If a battery cell fails, a valve in its lid bursts and hot gas must enter a duct above the row, without reaching the air that cools the cells. This part seals between the lids and the duct's floor. Datum: the middle of the row, on the lids.
- Cells: 28, at a pitch of 17.4 mm. Each lid measures 14 mm along the row, with a valve of 7 x 12 mm in its middle, 12 mm across the row.
- Between the lids lie plastic frames, level with them. Their joints to the cells are not gas-tight. The last frames end 245.1 mm from the middle.
- Duct floor: 17 mm wide, 2 mm above the lids, with a port of 8 x 12 mm over each valve.
- Claws beside the duct leave 17.4 mm between them.
- Gas: about 0.1 bar, for a short time.
- Lids may differ slightly in height.
- 400,000 a year.

Gas could leak through any joint between cell and frame, so each valve needs a closed ring on its own lid. A ladder of sponge gives all 28 rings in one piece, which is stuck to the duct's floor in one go.

Each window is 8 x 13 mm, so it clears the valve by 0.5 mm all round. On the lid that leaves (14 - 8) / 2 = 3 mm of sponge before and behind the valve, and 2 mm at its sides. The ladder is 17 mm wide, like the floor, and passes between the claws. It is 490.2 mm long and ends with the last frames.

The sponge is 3 mm thick and squeezed to 2 mm, which takes up differences between lids. The gas lifts the duct with only 0.01 MPa x 96 mm² = 1 N at a window.

I choose closed-cell silicone sponge, because open cells would let gas through and silicone stands brief heat. A steel-rule die cuts outline and windows together.

The part in build123d (millimetres):

```python
"""Gas seal. A sponge ladder under the gas duct. Squeezed by a third, it closes a ring round each burst valve, on that cell's own lid."""

import math
from itertools import pairwise
from build123d import *

WALL = 2
FOAM_T = 3
CUT = Mode.SUBTRACT
CELL_T = 14
CELLS = 28
WEB = 1
AIR_GAP = 1.2
SPACER = WEB + 2 * AIR_GAP
PITCH = CELL_T + SPACER
GAS_NECK = 8.5
GAS_PORT_L = 8
GAS_PORT_W = 12
CELL_XS = [PITCH * (k - (CELLS - 1) / 2) for k in range(CELLS)]
END_FRAME_X, END_FRAME_BACK = CELLS * PITCH / 2, WALL - WEB / 2


def spans(points):
    """The straights and arcs of a closed outline of corners (u, v) or (u, v, radius): control points and weights."""
    corners = []
    for before, here, after in zip([points[-1], *points], points, [*points[1:], points[0]]):
        p = Vector(here[:2])
        a, b = (Vector(before[:2]) - p).normalized(), (Vector(after[:2]) - p).normalized()
        half = math.radians(a.get_angle(b)) / 2
        back = here[2] / math.tan(half) if len(here) > 2 else 0
        corners.append(([p + a * back, p, p + b * back], [1, math.sin(half), 1], back))
    out = []
    for (arc, weights, back), (following, _, _) in pairwise([*corners, corners[0]]):
        out += [(arc, weights)] * bool(back) + [([arc[2], following[0]], [1, 1])]
    return out


def curve(controls, plane=Plane.XY):
    p = [plane.from_local_coords(c) for c in controls]
    return Edge.make_line(*p) if len(p) == 2 else Edge.make_tangent_arc(p[0], p[1] - p[0], p[2])


def clockwise(points):
    return sum(a[0] * b[1] - a[1] * b[0] for a, b in pairwise([*points, points[0]])) < 0


def outline(points, plane=Plane.XY):
    """A sketch through corners (u, v) or (u, v, radius), facing as its plane does."""
    return Face(Wire([curve(controls, plane) for controls, _ in spans(points[::-1] if clockwise(points) else points)]))


def box(u0, u1, v0, v1, radius=0):
    return [(u, v, radius) if radius else (u, v) for u, v in ((u0, v0), (u1, v0), (u1, v1), (u0, v1))]


def about(u, v, width, length, radius=0):
    return box(u - width / 2, u + width / 2, v - length / 2, v + length / 2, radius)


def gas_ports(width):
    return [outline(about(x, 0, GAS_PORT_L, width, 3)) for x in CELL_XS]


with BuildPart() as seal:
    extrude(outline(about(0, 0, 2 * (END_FRAME_X + END_FRAME_BACK), 2 * GAS_NECK, 3)), FOAM_T)
    extrude(gas_ports(GAS_PORT_W + 1), FOAM_T, mode=CUT)

result = seal.part
```
